Please design the large gear on the rear roller's shaft of a hand-cranked pasta maker. It takes the drive from the crank's pinion and passes it to a removable cutter.

Distances along the shaft start at the seat's shoulder.
- Shaft seat: 14 mm across, 23 mm long, with a 5 x 5 x 20 key standing 2 mm proud; a circlip closes the end.
- Crank pinion: 18 teeth, module 2, 20 degrees, 76 mm away, teeth from 0 to 18.
- Cutter's gear: the same teeth, also 76 mm away, teeth from 4 to 15. It rolls into mesh as the cutter is pushed in.
- Cover: 123 mm bore around the teeth.

Worst torque is 15.3 N m, from 50 N at the crank. It runs oiled, at hand speed, and some flour dust gets in. We build 3,000 machines a year with one gear each.

A centre distance of 76 mm at module 2 means 76 teeth in the pair, so this gear has 58, and its 120 mm tip circle fits the cover. The teeth are 12 mm wide and start 4 mm from the shoulder, which covers the cutter's gear.

The tooth force is 15.3 / 0.058 = 264 N. Over 12 mm at module 2 that bends the teeth with roughly 26 MPa, low enough for cast iron. The blank is sand-cast, turned, hobbed and blackened, and the keyway is broached.

A casting need not be solid. A 5 mm web joins the rim to the hub and has six 24 mm holes to save weight. The 28 mm hub fills the whole 23 mm seat, so it uses the full key and meets the circlip. Pressure on the key is about 73 MPa: 15.3 N m at 7 mm radius, over 15 × 2 mm.

The part in FreeCAD (millimetres):

```python
"""Main gear."""

from math import acos, cos, degrees, pi, radians, sin, tan

import FreeCAD as App
import Part
from FreeCAD import Vector


def polar(radius, angle, height):
    return Vector(radius * cos(radians(angle)), radius * sin(radians(angle)), height)


SEAT_D = 14
SEAT_L = 23
KEY_W = 5
KEY_HUB = 2.3
MAIN_GEAR = (2, 58, 0, 0.15)
GEAR_HUB = 28
MAIN_FROM, MAIN_W, MAIN_RIM_R, MAIN_WEB = 4, 12, 50, 5
MAIN_HOLES, MAIN_HOLE_D, MAIN_HOLE_R = 6, 24, 33.5
WHEEL_STOCK = 2.4
DRAFT = 1.5


def involute(base, radius):
    """How far, in degrees, a flank has turned from its start on the base circle."""
    return degrees(tan(acos(base / radius)) - acos(base / radius))


def teeth(module, count, shift, backlash):
    """A standard 20 degree wheel."""
    pitch = module * count / 2
    base = pitch * cos(radians(20))
    half = degrees((pi / 2 + 2 * shift * tan(radians(20)) - backlash / module) / count) + involute(base, pitch)
    tip, start = pitch + module * (1 + shift), pitch - module * (1.25 - shift)
    flank = [(r, half - involute(base, r)) for r in (start + (tip - start) * part for part in (0, 0.12, 0.35, 0.65, 1))]

    wheel = []
    for k in range(count):
        middle = 360 * k / count
        rise, fall = [[polar(r, middle + side * angle, MAIN_FROM) for r, angle in flank] for side in (-1, 1)]
        wheel += [
            Part.Arc(rise[0], rise[1], rise[2]).toShape(),
            Part.Arc(rise[2], rise[3], rise[4]).toShape(),
            Part.Arc(rise[4], polar(tip, middle, MAIN_FROM), fall[4]).toShape(),
            Part.Arc(fall[4], fall[3], fall[2]).toShape(),
            Part.Arc(fall[2], fall[1], fall[0]).toShape(),
            Part.Arc(
                fall[0],
                polar(start, middle + 180 / count, MAIN_FROM),
                polar(start, 360 * (k + 1) / count - flank[0][1], MAIN_FROM),
            ).toShape(),
        ]
    return Part.Face(Part.Wire(wheel))


# The web's underside is the parting that the cast walls are drafted from
PARTING = MAIN_FROM + (MAIN_W - MAIN_WEB) / 2


def recess(web, face):
    """The drafted ring between hub and rim, from the web out to the face of the wheel."""
    slope = tan(radians(DRAFT))
    hub = GEAR_HUB / 2 + WHEEL_STOCK
    near, far = slope * abs(web - PARTING), slope * abs(face - PARTING)
    depth, origin, outward = abs(face - web), Vector(0, 0, web), Vector(0, 0, face - web)
    ring = Part.makeCone(MAIN_RIM_R + near, MAIN_RIM_R + far, depth, origin, outward).cut(
        Part.makeCone(hub - near, hub - far, depth, origin, outward)
    )
    for radius, pick in ((3, min), (2, max)):
        floor = [edge for edge in ring.Edges if all(abs(v.Z - web) < 1e-6 for v in edge.Vertexes)]
        ring = ring.makeFillet(radius, [pick(floor, key=lambda edge: edge.Curve.Radius)])
    return ring


holes = [
    Part.makeCone(
        MAIN_HOLE_D / 2 - MAIN_WEB * tan(radians(2)),
        MAIN_HOLE_D / 2,
        MAIN_WEB,
        polar(MAIN_HOLE_R, 360 * k / MAIN_HOLES, PARTING),
    )
    for k in range(MAIN_HOLES)
]

keyed_bore = Part.makeCylinder(SEAT_D / 2, SEAT_L).fuse(
    Part.makeBox(SEAT_D / 2 + KEY_HUB, KEY_W, SEAT_L, Vector(0, -KEY_W / 2, 0))
)

gear = teeth(*MAIN_GEAR).extrude(Vector(0, 0, MAIN_W))
gear = gear.fuse(Part.makeCylinder(GEAR_HUB / 2, SEAT_L))
gear = gear.cut(recess(PARTING, MAIN_FROM))
gear = gear.cut(recess(PARTING + MAIN_WEB, MAIN_FROM + MAIN_W))
for hole in holes:
    gear = gear.cut(hole)
gear = gear.cut(keyed_bore).removeSplitter()

result = gear
Part.show(result)
```
